Behind the firewall of our aircraft sits an electric pusher motor. It needs a removable cover that fairs the fuselage into the spinner and lets cooling air out.

From the firewall's rear face, on the thrust line:
- Fuselage outline at the firewall: 114 each side, 73 above, 113 below.
- Motor: 63 across, from 74 to 134 aft. A 30 mm driver runs on from it to the spinner.
- Spinner: 70 across, its front face 150 aft, turning.
- Four lugs inside the outline take 2.9 mm tapping screws, 10 aft; two are 43 above and two 107 below the thrust line.
- Two side inlets through the firewall pass about 1,400 mm² each.

The motor gives off roughly 200 W in cruise. It must come off for service without touching the motor, once the propeller is removed. Make 100 a year.

The cover narrows all the way from firewall to spinner, so one sheet of ABS can be formed over a plug and drawn off backward. That gives a single piece without a seam, and the same taper lets it slide off over the motor.

The draw is nearly 150 mm, so the wall is 1.2 mm. The front edge stands 0.4 mm off the firewall. The rear end is 148 mm aft and 70 mm across, like the spinner, with 2 mm between them.

A 44 mm hole gives the 30 mm driver 7 mm all round. Air leaves below it through an opening 96 × 32 mm, some 3,000 mm², about as much as the two inlets together. It is cut straight from behind through the sloping underside.

Four 3.4 mm holes take the screws; the upper two are reached from the sides, the lower two from below.

The model, in CadQuery:

```python
"""Cowl. x aft, y to the right, z up, from the aircraft's origin: the firewall's rear face lies at x = 1062, the thrust line at y = 0, z = 328."""

import math
import cadquery as cq

POD_WALL = 1.2
FIREWALL_X = 1062
CROWN = 1.5  # degrees by which a flat top or underside falls off from the middle
COWL_END, COWL_GAP = 1210, 0.4
COWL_ROWS = [
    (FIREWALL_X, 114, 401, 215, 8, 3.3, 9, 320), (1095, 108, 394, 217, 5.5, 3.1, 7, 319), (1130, 97, 386, 223, 4, 2.8, 4, 318), (1160, 83, 377, 231, 3.1, 2.5, 2, 318),
    (1184, 66, 370, 243, 2.6, 2.3, 0, 320), (1200, 49, 365, 266, 2.2, 2.1, 0, 324), (COWL_END, 35, 362, 292, 2, 2, 0, 327)]
COWL_SCREW_X, COWL_SCREWS = 1072, (371, 221)  # heights
COWL_VENT, COWL_VENT_R, COWL_VENT_Z, COWL_HOLE = (96, 32), 7, 272, 44
THRUST_Z = 328


def sin(a):
    return math.sin(math.radians(a))


def cos(a):
    return math.cos(math.radians(a))


def tan(a):
    return math.tan(math.radians(a))


def row_at(rows, x):
    """The row at x, on curves that pass through the given rows and never overshoot them."""
    us = [r[0] for r in rows]
    k = min(max(sum(u <= x for u in us) - 1, 0), len(rows) - 2)
    h, row = us[k + 1] - us[k], [x]
    t = (x - us[k]) / h
    for i in range(1, len(rows[0])):
        before, here, after = ((rows[j + 1][i] - rows[j][i]) / (us[j + 1] - us[j]) for j in (max(k - 1, 0), k, min(k + 1, len(rows) - 2)))
        p, q = (2 * a * here / (a + here) if a * here > 0 else 0 for a in (before, after))
        row.append((1 + 2 * t) * (1 - t) ** 2 * rows[k][i] + t * (1 - t) ** 2 * h * p + t * t * (3 - 2 * t) * rows[k + 1][i] + t * t * (t - 1) * h * q)
    return row


def lined(rows, x, inset):
    row, a, b = (row_at(rows, x + dx) for dx in (0, -0.05, 0.05))
    for i, sense in ((1, -1), (2, -1), (3, 1)):
        row[i] += sense * inset * math.hypot(1, (b[i] - a[i]) / 0.1)
    return row


def crowned(high, n, y):
    """The height of a quarter section of fullness n, less its fall at y."""
    return high - math.copysign(y * tan(CROWN) * min(max(n - 2.2, 0), 1), high)


def half_width(row, z):
    _, half, top, bottom, n_top, n_bottom, lean, mid = row
    high, n, lean = (top - mid, n_top, lean) if z > mid else (bottom - mid, n_bottom, 0)
    low, wide = 0, half
    for _ in range(30):
        y = (low + wide) / 2
        r = (z - mid) / crowned(high, n, y)
        low, wide = (y, wide) if y < (half - lean * r * r) * max(1 - r**n, 0) ** (1 / n) else (low, y)
    return low


def outline(row, count=24):
    """Points (y, z) of a section's right half, from the top down."""
    _, half, top, bottom, n_top, n_bottom, lean, mid = row

    def quarter(high, n, lean):
        points = []
        for k in range(181):
            a, b = cos(k / 2), sin(k / 2)
            size = (abs(a) ** n + b**n) ** (1 / n)
            y = (half - lean * (b / size) ** 2) * a / size
            points.append((y, mid + crowned(high, n, y) * b / size))
        return points

    upper, lower = quarter(top - mid, n_top, lean), quarter(bottom - mid, n_bottom, 0)
    fine = upper[::-1] + lower[1:]
    run = [0]
    for a, b in zip(fine, fine[1:]):
        run.append(run[-1] + math.dist(a, b))
    points, i = [fine[0]], 0
    for k in range(1, count):
        s = run[-1] * k / count
        while run[i + 1] <= s:
            i += 1
        t = (s - run[i]) / (run[i + 1] - run[i])
        points.append(tuple(a + (b - a) * t for a, b in zip(fine[i], fine[i + 1])))
    return points + [fine[-1]]


def hull(rows, stations, inset=0, count=24):
    """A smooth solid through rows."""
    def section(x):
        half = outline(lined(rows, x, inset), count)
        ring = [cq.Vector(x, -y, z) for y, z in half[:-1]] + [cq.Vector(x, y, z) for y, z in half[:0:-1]]
        edge = cq.Edge.makeSpline(ring, periodic=True, parameters=list(range(len(ring) + 1)))
        return cq.Wire.assembleEdges([edge])

    return cq.Solid.makeLoft([section(x) for x in stations])


def steps(a, b, step):
    count = round(abs(b - a) / step)
    return [a + (b - a) * k / count for k in range(count + 1)]


def cowl_body(inset=0, past=0):
    stations = steps(FIREWALL_X + COWL_GAP - past, 1170, 13) + [1180, 1188, 1194, 1199, 1203, COWL_END - inset / 2 - 3.2, COWL_END - inset]
    return cq.Workplane(obj=hull(COWL_ROWS, stations, inset, count=32))


def cowl_screw(z):
    """The place of a right cowl screw on the skin, z outward."""
    def point(x, z):
        return cq.Vector(x, half_width(row_at(COWL_ROWS, x), z), z)

    here = point(COWL_SCREW_X, z)
    aft = point(COWL_SCREW_X + 0.1, z) - here
    return cq.Plane(here, aft, (point(COWL_SCREW_X, z + 0.05) - here).cross(aft))


cowl = cowl_body().cut(cowl_body(POD_WALL, 4))

end = (COWL_END + 1, 0, 0)
hole = cq.Workplane("YZ", origin=end).center(0, THRUST_Z).circle(COWL_HOLE / 2).extrude(-70)
vent = cq.Workplane("YZ", origin=end).center(0, COWL_VENT_Z).rect(*COWL_VENT).extrude(-70).edges("|X").fillet(COWL_VENT_R)
cowl = cowl.cut(hole).cut(vent)

for z in COWL_SCREWS:
    screw = cq.Workplane(cowl_screw(z)).circle(1.7).extrude(4, both=True)
    cowl = cowl.cut(screw).cut(screw.mirror("XZ"))

result = cowl
```
